This block guides the two shafts of an air-driven slide and bolts it to the machine. The 12.7 mm shafts lie 79.4 mm apart. Each runs in two ball bushings, 22.2 x 31.75 mm, with a 1.2 mm ring between them, behind a 19.05 x 3.2 mm lip seal at the front. A steel plate closes the rear with four #10-32 screws at 50.8 x 25.4 mm and a 3.2 mm dowel 15.9 mm from centre, straight toward the left shaft as seen from the rear with the 1/4 in screws' side down; it must seat fully. On the centre line a 19 mm nose enters 6.35 mm from the rear, and a coupling 16.5 mm across corners slides through.

The machine uses a 38.1 mm square on the broad faces, with 1/4 in screws from one side or 5/16-18 threads from the other, and 1/4-20 threads at 28.6 x 50.8 mm on the narrow faces. Each front bushing carries 200 N. Stay within 125 x 50 x 80 mm and 0.8 kg; 600 a year.

The bushings' own steel takes the wear, so the block can be soft and light. In 6061 it weighs roughly 0.63 kg; steel would be about 1.8 kg. It is milled from bar and black anodised, with the fits masked.

Each bushing pair gets one bore from the rear, 65.05 mm deep, ending at a shoulder. The stack measures 64.7 mm, so 0.35 mm of play remains and the plate seats on the block, not on the bushings. One set-up for both bores and the centre bore keeps them parallel. The seal has its own seat in front, with a 1.6 mm web behind it.

The 19.05 mm centre bore runs right through: it locates the nose and clears the coupling by 1.3 mm. The mounting holes fall midway between the bores, with 4.4 mm of wall on both sides of their counterbores. Each is counterbored from one face and tapped 5/16-18 from the other, so the same four holes serve both brackets. Outside the bushings 4.8 mm of wall remains.

The part in CadQuery (millimetres):

```python
"""Bearing block."""

from math import radians, tan
import cadquery as cq


class Thread:
    def __init__(self, name, d, pitch, drill):
        self.name, self.d, self.pitch, self.drill = name, d, pitch, drill


IN = 25.4
UNF_10 = Thread("10-32", 4.83, IN / 32, 4.05)
UNC_14 = Thread("1/4-20", 6.35, IN / 20, 5.1)
UNC_516 = Thread("5/16-18", 7.94, IN / 18, 6.55)
SINK_14 = 13 / 32 * IN
POINT = tan(radians(31))  # height of a 118 degree drill point for each mm of radius
EDGE, MOUTH, LEAD = 0.3, 0.3, 0.5  # edge break; chamfer on screw holes; lead-in of fits
STACK_PLAY = 0.35
SHAFT_X = 25 / 16 * IN
BLOCK_W, BLOCK_D, BLOCK_L = 35 / 8 * IN, 13 / 8 * IN, 11 / 4 * IN
MOUNT_SQUARE = 3 / 2 * IN
MOUNT_SINK_DEPTH, MOUNT_THREAD_DEPTH = 3 / 4 * IN, 5 / 8 * IN
SIDE_HOLE_Y, SIDE_HOLE_SPAN, SIDE_HOLE_DEPTH = 9 / 16 * IN, 2 * IN, 3 / 8 * IN
BUSHING_L = 5 / 4 * IN
BUSHING_SEAT_D = 0.8755 * IN
SPACER_T = 1.2
BUSHING_DEPTH = 2 * BUSHING_L + SPACER_T + STACK_PLAY  # the stack lies between the bore's shoulder and the cylinder plate
SHAFT_SEAL_D, SHAFT_SEAL_T = 3 / 4 * IN, IN / 8  # each seal is pressed to the floor of a seat of its own
PILOT_D = 3 / 4 * IN
DOWEL_X = -5 / 8 * IN
DOWEL_DEPTH = 6.5
DOWEL_SLIP = 0.126 * IN
PLATE_SCREW_X, PLATE_SCREW_Y, SHAFT_HOLE_D = IN, IN / 2, 9 / 16 * IN
PLATE_THREAD_DEPTH = 9.2


def drilled_depth(thread, depth):
    """Depth of the full drill under a blind thread."""
    return round(depth + 1.5 * thread.pitch + 0.15, 1)


def turned(profile):
    """A solid of revolution about z, from (radius, z) points."""
    return cq.Workplane("XZ").polyline(profile).close().revolve(360, (0, 0, 0), (0, 1, 0)).val()


def drilled(places, d, depth, mouth):
    """A hole that ends in the drill's point."""
    r = d / 2
    tool = turned([(0, 0), (r + mouth, 0), (r, -mouth), (r, -depth), (0, -depth - r * POINT)])
    return places.cutEach(lambda loc: tool.moved(loc), True)


def tapped(places, thread, depth):
    """A blind tapped hole."""
    r, drill_r = thread.d / 2, thread.drill / 2
    full = drilled_depth(thread, depth)
    tool = turned([
        (0, 0), (r + MOUTH, 0), (r, -MOUTH), (r, -depth),
        (drill_r, -depth), (drill_r, -full), (0, -full - drill_r * POINT),
    ])
    return places.cutEach(lambda loc: tool.moved(loc), True)


shafts = [(-SHAFT_X, 0), (SHAFT_X, 0)]
middle = (0, 0, BLOCK_L / 2)

block = (
    cq.Workplane("XY")
    .box(BLOCK_W, BLOCK_D, BLOCK_L, centered=(True, True, False))
    .edges("|Z").chamfer(EDGE)
    .faces("|Z").edges().chamfer(EDGE)
)

# pilot bore, with a lead-in at both ends
block = (
    block.faces(">Z").workplane(origin=(0, 0, 0))
    .pushPoints([(0, 0)]).hole(PILOT_D)
    .faces("|Z").edges("%CIRCLE").chamfer(LEAD)
)

block = (
    block.faces(">Z").workplane(origin=(0, 0, 0))
    .pushPoints(shafts).cskHole(BUSHING_SEAT_D, BUSHING_SEAT_D + 2 * LEAD, 90, BUSHING_DEPTH)
    .pushPoints(shafts).hole(SHAFT_HOLE_D)
)

# seats of the front shaft seals
block = (
    block.faces("<Z").workplane(origin=(0, 0, 0))
    .pushPoints(shafts).cskHole(SHAFT_SEAL_D, SHAFT_SEAL_D + 2 * EDGE, 90, SHAFT_SEAL_T)
)

# 1/4 in screws from this side
block = (
    block.faces("<Y").workplane(origin=middle)
    .rarray(MOUNT_SQUARE, MOUNT_SQUARE, 2, 2)
    .cskHole(SINK_14, SINK_14 + 2 * MOUTH, 90, MOUNT_SINK_DEPTH)
    .rarray(MOUNT_SQUARE, MOUNT_SQUARE, 2, 2)
    .hole(UNC_516.drill)
)

# 5/16-18 from the other
block = (
    block.faces(">Y").workplane(origin=middle)
    .rarray(MOUNT_SQUARE, MOUNT_SQUARE, 2, 2)
    .cskHole(UNC_516.d, UNC_516.d + 2 * MOUTH, 90, MOUNT_THREAD_DEPTH)
)

for side in ("<X", ">X"):
    places = block.faces(side).workplane(origin=middle).rarray(2 * SIDE_HOLE_Y, SIDE_HOLE_SPAN, 2, 2)
    block = tapped(places, UNC_14, SIDE_HOLE_DEPTH)

places = block.faces(">Z").workplane(origin=(0, 0, 0)).rarray(2 * PLATE_SCREW_X, 2 * PLATE_SCREW_Y, 2, 2)
block = tapped(places, UNF_10, PLATE_THREAD_DEPTH)

places = block.faces(">Z").workplane(origin=(0, 0, 0)).pushPoints([(DOWEL_X, 0)])
block = drilled(places, DOWEL_SLIP, DOWEL_DEPTH, EDGE)

result = block
```
